This piece turns a heavy robot's column: it joins reducer, slewing ring and column, and carries two motors. Heights are in mm above the ring's top face, where it sits.

- Ring: 728 outside, 32 M16 threads on a 696 circle.
- Column foot: rests at 15, has a centring bore of 548, 8 deep, and shares 26 of those screws. Above it, 530 across is free.
- Reducer: output 399.9 across, shimmed face at 94, 20 M16 threads on a 356 circle in two opposite groups at 12° steps. Its case, 430 across, reaches 77; its input, 100 across, reaches 104.
- Gears: 305 across, up to 85, in oil. Their filler plug, M16 × 1.5, sits above them, 110 out toward one screw group, opposite the distribution box.
- Motors: seats at 135, centres 125 either side of the axis, square to the screw groups; pilot 130, four M10 on 165, pinions 55 across.
- Cable tube on the axis: 75.9, four M5 on 94.
- Distribution box: two M10, 170 out, 137 either side.

Torque 31 kN m. We need 150 a year.

The levels ask for a hat: a low rim on the ring, a wall round the reducer and a roof for the motors. Milled from solid, most of it would be chips, so it is a ductile iron sand casting round a core, with 4 mm of stock on its seats.

The rim is 15 mm thick, because the column foot clamps it to the ring with the same screws. A spigot of 547.64 mm, 5 high, centres the column. Inside, the wall tapers from 446 to about 442 mm and leaves at least 6 mm round the reducer's case. A 400 mm register takes the output, and a 312 mm room clears the gears by 3.5 mm.

The roof is 30 mm thick, enough for M10 threads 20 deep. Holes of 60 mm let the pinions through. The reducer's screws sit in counterbores 17 mm deep, with 24 mm of iron under their heads. At about 100 kN each and a friction of 0.15, twenty hold 20 × 100 × 0.15 × 0.178 = 53 kN m, against 31.

The part in CadQuery (millimetres):

```python
"""Turntable. The ring's top face, from which the brief counts heights, lies at z = 265."""

import math
import cadquery as cq

STOCK = 4  # machining stock on castings
LEAD = 0.8
SPIGOT_PLAY = 0.36
PITCH = {5: 0.8, 10: 1.5}
CLEAR = {16: 17.5}  # ISO 273 medium
SINK = {16: 26}  # counterbores, DIN 974
MOTOR_PILOT = 130
MOTOR_PCD = 165
MODULE = 2.5
PINION_Z = 20
A1_Z = 80
A1_CENTRES = MODULE * (PINION_Z + A1_Z) / 2
DECK = 195
FOOT = 280
RING_TOP = DECK + 70
TABLE_TOP, TABLE_RIM, TABLE_PILOT, TABLE_STEP, TABLE_D, TABLE_ROOM = 400, 724, 548, 5, 506, 446  # the turntable, a hat over the reducer
A1_CARRIER = 400
A1_FACE = 359
A1_GEAR_ROOM = 312
A1_ROOF = 370
A1_HEADS = 383
A1_FILLER = [(-110, 0)]
GUIDE_D = 76
MAIN_BOX_LONG = 250
JUNCTION_X = 170


def polar(r, angle, centre=(0, 0)):
    return centre[0] + r * math.cos(math.radians(angle)), centre[1] + r * math.sin(math.radians(angle))


CENTRE = [(0, 0)]
A1_CARRIER_BOLTS = [polar(178, a + b) for a in (0, 180) for b in range(-54, 55, 12)]
A1_PAIR = [(0, side * A1_CENTRES) for side in (-1, 1)]
A1_MOTOR_BOLTS = [polar(MOTOR_PCD / 2, a, at) for at in A1_PAIR for a in (45, 135, 225, 315)]
MAIN_BOX_BOLTS = [(JUNCTION_X, side * (MAIN_BOX_LONG / 2 + 12)) for side in (-1, 1)]


def turned(points):
    """Revolves (radius, height) points about the z axis."""
    return cq.Workplane("XZ").polyline(points).close().revolve(360, (0, 0), (0, 1))


def round_corner(body, r, size):
    """Fillets the turned edge of radius r."""
    return body.edges("%CIRCLE").filter(lambda e: abs(e.radius() - r) < 0.01).fillet(size)


def tapped(d, depth):
    """A blind threaded hole; the drill goes two pitches past the thread."""
    core = (d - PITCH[d]) / 2
    end = -depth - 2 * PITCH[d]
    return turned([(0, 0), (d / 2, 0), (d / 2, -depth), (core, -depth), (core, end), (0, end - core * math.tan(math.radians(31)))]).val()


def turntable_outside():
    low, step = RING_TOP - STOCK, FOOT + TABLE_STEP
    body = turned([
        (0, low),
        (TABLE_RIM / 2, low),
        (TABLE_RIM / 2 - 1, FOOT + STOCK),
        (TABLE_PILOT / 2 + STOCK + 1, FOOT + STOCK),
        (TABLE_PILOT / 2 + STOCK, step + STOCK),
        (TABLE_D / 2 + 11, step + STOCK),
        (TABLE_D / 2 + 8, step - 1),
        (TABLE_D / 2 + 2.5, step - 1),
        (TABLE_D / 2, TABLE_TOP + STOCK),
        (0, TABLE_TOP + STOCK),
    ])
    return round_corner(body, TABLE_D / 2 + 2.5, 4)


def turntable_hollow():
    low, seat, lip, room, land = RING_TOP - STOCK, A1_FACE - STOCK, A1_FACE - 7, TABLE_ROOM / 2, A1_CARRIER / 2 - STOCK
    body = turned([
        (0, A1_ROOF),
        (A1_GEAR_ROOM / 2, A1_ROOF),
        (A1_GEAR_ROOM / 2 + 1, seat),
        (land - 1, seat),
        (land, lip - STOCK),
        (room - 20, lip - STOCK),
        (room - 17, lip + 1),
        (room - 2, lip + 1),
        (room, low),
        (0, low),
    ])
    return round_corner(body, room - 2, 6)


casting = turntable_outside().cut(turntable_hollow())

# Ring face and top face
ring_face = cq.Workplane("XY", origin=(0, 0, RING_TOP)).circle(TABLE_RIM / 2 + 4).extrude(-STOCK - 1)
top_face = cq.Workplane("XY", origin=(0, 0, TABLE_TOP)).circle(TABLE_D / 2 + 4).extrude(STOCK + 1)

# Foot and spigot
step = FOOT + TABLE_STEP
spigot = (TABLE_PILOT - SPIGOT_PLAY) / 2
foot = turned([
    (TABLE_D / 2 + 7, step + STOCK + 1),
    (TABLE_D / 2 + 7, step),
    (spigot - LEAD, step),
    (spigot, step - LEAD),
    (spigot, FOOT),
    (TABLE_RIM / 2 + 6, FOOT),
    (TABLE_RIM / 2 + 6, step + STOCK + 1),
])

# Seat of the carrier
lip = A1_FACE - 7
carrier = turned([
    (0, lip - STOCK - 1),
    (TABLE_ROOM / 2 - 16, lip - STOCK - 1),
    (TABLE_ROOM / 2 - 16, lip),
    (A1_CARRIER / 2 + LEAD, lip),
    (A1_CARRIER / 2, lip + LEAD),
    (A1_CARRIER / 2, A1_FACE),
    (0, A1_FACE),
])

body = casting.cut(ring_face).cut(top_face).cut(foot).cut(carrier)

# Motor pilot, with the pinion's way through below it
motor_seat = turned([
    (0, 0),
    (MOTOR_PILOT / 2 + LEAD, 0),
    (MOTOR_PILOT / 2, -LEAD),
    (MOTOR_PILOT / 2, -5),
    (30 + LEAD, -5),
    (30, -5 - LEAD),
    (30, A1_ROOF - TABLE_TOP),
    (0, A1_ROOF - TABLE_TOP),
]).val()
m10 = tapped(10, 20)
m5 = tapped(5, 14)

result = (
    body
    .copyWorkplane(cq.Workplane("XY", origin=(0, 0, TABLE_TOP)))
    .pushPoints(CENTRE)
    .cskHole(GUIDE_D, GUIDE_D + 2 * LEAD, 90)
    .pushPoints(A1_PAIR)
    .cutEach(lambda loc: motor_seat.moved(loc), True)
    .pushPoints(A1_CARRIER_BOLTS)
    .cboreHole(CLEAR[16], SINK[16], TABLE_TOP - A1_HEADS)
    .pushPoints(A1_MOTOR_BOLTS + MAIN_BOX_BOLTS)
    .cutEach(lambda loc: m10.moved(loc), True)
    .polarArray(47, 45, 360, 4)
    .cutEach(lambda loc: m5.moved(loc), True)
    .pushPoints(A1_FILLER)
    .hole(16)
    .copyWorkplane(cq.Workplane("XY", origin=(0, 0, FOOT)))
    .polarArray(348, 180 / 32, 360, 32)
    .hole(CLEAR[16])
)
```
